Design the bottom closure of a 40 x 20 mm servo body, 96,000 a year. With z = 0 at the underside and x from the middle toward the motor, it meets an aluminium case at z = 4.7 mm, whose lower face has a recess 38.4 x 18.4 mm and 0.8 mm deep. It has to clear a 17 mm motor at x = 9.65 mm that reaches down to z = 3.4 mm and a 33.6 x 15.6 mm circuit board, its corners chamfered by 3.1 mm, with its underside at z = 2.35 mm and components below that; it lets out a rubber strain relief, 6 mm wide from z = 2.3 mm upward, at the -x end; and it takes the clamping force of four 2 mm screws at 35 x 15 mm, whose heads, 3.5 mm across and 0.9 mm high, may not stand proud.

A shallow tray with lips, steps and a notch is a natural moulding, and PA6-GF30 stands up to the screw heads. It parts at the rim, with 1° of draft on the walls.

The floor is 0.9 mm thick, which leaves 1.45 mm under the board for its components. At each corner a step 0.9 mm deep sinks the screw head flush. The head bears on a solid corner post, 3.8 mm high. The step's inner corner reaches a little way under the tray, whose floor rises to 2 mm there, so 1.1 mm of plastic stays between them.

The tray is 16.6 mm wide at the rim, narrower than the motor, so a 17.2 mm round pocket is cut into its sides. Lips 0.8 mm thick and 0.7 mm high locate the case with 0.1 mm of play. The side lips stop at x = 6.2 mm, because further on the motor would reach them. The notch for the strain relief widens upward by 3° a side, so that a tongue of the mould's core can form it without a slide.

The model, in FreeCAD:

```python
"""Base."""

import math

import FreeCAD as App
import Part
from FreeCAD import Vector

LENGTH, WIDTH, CORNER = 40, 20, 1.5
BASE_H = 4.7
CASE_H = 14.7
Z_CASE = BASE_H
Z_DECK = Z_CASE + CASE_H
DRAFT = 1
SHUT_DRAFT = 3
EDGE_R = 0.5
ROOM_R, FLOOR_R = 1, 0.4  # inside the mouldings
SCREW_X, SCREW_Y = 35, 15  # case screw pattern
SCREW_CLEAR = 2.2
LIP_T, LIP_H, SEAM_PLAY = 0.8, 0.7, 0.1  # lips that set one layer on the next
SIDE_LIP, END_LIP, LIP_LEAD = (-13.5, 6.2), 10, 0.2
# Teeth: module, count
MOTOR_TEETH, WHEEL_1 = (0.3, 10), (0.3, 50)
PINION_3, OUT_TEETH = (0.5, 11), (0.5, 32)
X_OUT = -10.1
X_MID = X_OUT + OUT_TEETH[0] * (OUT_TEETH[1] + PINION_3[1]) / 2
X_MOTOR = X_MID + WHEEL_1[0] * (WHEEL_1[1] + MOTOR_TEETH[1]) / 2
PLATE_UNDER = 1
MOTOR_ROOM_D = 17.2
REBATE_RIM = 0.8
REBATE_DEEP = 0.8
NOTCH_W, Z_NOTCH = 6, 2.3  # the lead's way out, from the base's wall up to the floor of the rebate
NOTCH_H = Z_CASE + REBATE_DEEP - Z_NOTCH
STEP, STEP_H, STEP_R = 4.6, 0.9, 1.5
FLOOR, SHELF, SHELF_H, INNER_CHAMFER = 0.9, 5.6, 2, 4.4
INNER_L, INNER_W = LENGTH - 2 * (REBATE_RIM + SEAM_PLAY + LIP_T), WIDTH - 2 * (REBATE_RIM + SEAM_PLAY + LIP_T)
MOTOR_L = 17
Z_PLATE = Z_DECK + PLATE_UNDER
INSULATOR_T = 0.25
BOARD_T = 0.8
Z_BOARD = Z_PLATE - MOTOR_L - INSULATOR_T - BOARD_T
RELIEF_NECK = (LENGTH - INNER_L) / 2
RELIEF_FLANGE = 1


def slope(degrees):
    return math.tan(math.radians(degrees))


def rounded_wire(points, radius):
    """A closed convex outline with an arc at every corner."""
    arcs = []
    for i, p in enumerate(points):
        u = (points[i - 1] - p).normalize()
        v = (points[(i + 1) % len(points)] - p).normalize()
        half = u.getAngle(v) / 2
        reach = radius / math.tan(half)
        middle = p + (u + v).normalize() * (radius / math.sin(half) - radius)
        arcs.append((p + u * reach, middle, p + v * reach))
    edges = []
    for i, (start, middle, end) in enumerate(arcs):
        edges.append(Part.Arc(start, middle, end).toShape())
        edges.append(Part.LineSegment(end, arcs[(i + 1) % len(arcs)][0]).toShape())
    return Part.Wire(edges)


def rounded_rectangle(length, width, radius, z=0):
    x, y = length / 2, width / 2
    return rounded_wire([Vector(-x, -y, z), Vector(x, -y, z), Vector(x, y, z), Vector(-x, y, z)], radius)


def octagon(length, width, corner, z, radius=ROOM_R):
    """The room between the four screw posts."""
    x, y = length / 2, width / 2
    points = [
        (-x + corner, -y), (x - corner, -y), (x, -y + corner), (x, y - corner),
        (x - corner, y), (-x + corner, y), (-x, y - corner), (-x, -y + corner),
    ]
    return rounded_wire([Vector(px, py, z) for px, py in points], radius)


def grid(length, width):
    return [Vector(x, y, 0) for x in (-length / 2, length / 2) for y in (-width / 2, width / 2)]


def corner_blocks(size, radius, height):
    """A rounded square block on each corner of the base."""
    block = Part.Face(rounded_rectangle(2 * size, 2 * size, radius)).extrude(Vector(0, 0, height))
    return [block.translated(p) for p in grid(LENGTH, WIDTH)]


def edges_at(shape, z):
    return [e for e in shape.Edges if abs(e.CenterOfMass.z - z) < 1e-4]


def seam_lips(z):
    """Four lips that enter a rebate of the case."""
    side_l = SIDE_LIP[1] - SIDE_LIP[0]
    return [
        Part.makeBox(side_l, LIP_T, LIP_H, Vector(SIDE_LIP[0], INNER_W / 2, z)),
        Part.makeBox(side_l, LIP_T, LIP_H, Vector(SIDE_LIP[0], -INNER_W / 2 - LIP_T, z)),
        Part.makeBox(LIP_T, END_LIP, LIP_H, Vector(INNER_L / 2, -END_LIP / 2, z)),
        Part.makeBox(LIP_T, END_LIP, LIP_H, Vector(-INNER_L / 2 - LIP_T, -END_LIP / 2, z)),
    ]


def relief_notch(length):
    # The notch for the strain relief in the base's end wall, with draft; it runs outward from inside the tray
    x = RELIEF_FLANGE - INNER_L / 2
    high = (NOTCH_W + NOTCH_H * slope(SHUT_DRAFT)) / 2
    low = high - NOTCH_H * slope(SHUT_DRAFT)
    outline = Part.makePolygon([
        Vector(x, -low, Z_NOTCH),
        Vector(x, low, Z_NOTCH),
        Vector(x, high, Z_NOTCH + NOTCH_H),
        Vector(x, -high, Z_NOTCH + NOTCH_H),
        Vector(x, -low, Z_NOTCH),
    ])
    return Part.Face(outline).extrude(Vector(-length, 0, 0))


inset = BASE_H * slope(DRAFT)
base = Part.makeLoft([
    rounded_rectangle(LENGTH - 2 * inset, WIDTH - 2 * inset, CORNER - inset),
    rounded_rectangle(LENGTH, WIDTH, CORNER, BASE_H),
], True, True)
base = base.makeFillet(EDGE_R, edges_at(base, 0))

# steps for the screw heads
base = base.cut(corner_blocks(STEP, STEP_R, STEP_H)).removeSplitter()

# the tray rises over each step
shrink = 2 * (BASE_H - FLOOR) * slope(DRAFT)
spread = shrink / 2
tray = Part.makeLoft([
    octagon(INNER_L - shrink, INNER_W - shrink, INNER_CHAMFER, FLOOR),
    octagon(INNER_L, INNER_W, INNER_CHAMFER + spread * (2 - math.sqrt(2)), BASE_H, ROOM_R + spread),
], True, True)
tray = tray.makeFillet(FLOOR_R, edges_at(tray, FLOOR))
tray = tray.cut(corner_blocks(SHELF, STEP_R + SHELF - STEP, SHELF_H))
motor_room = Part.makeCylinder(MOTOR_ROOM_D / 2, BASE_H, Vector(X_MOTOR, 0, Z_BOARD + BOARD_T / 2))
tray = tray.fuse(motor_room).removeSplitter()
base = base.cut(tray).removeSplitter()

base = base.fuse(seam_lips(BASE_H)).removeSplitter()
base = base.makeChamfer(LIP_LEAD, edges_at(base, BASE_H + LIP_H))
base = base.cut(relief_notch(2 * RELIEF_NECK))
base = base.cut([Part.makeCylinder(SCREW_CLEAR / 2, BASE_H, p) for p in grid(SCREW_X, SCREW_Y)])

result = base.removeSplitter()
Part.show(result)
```
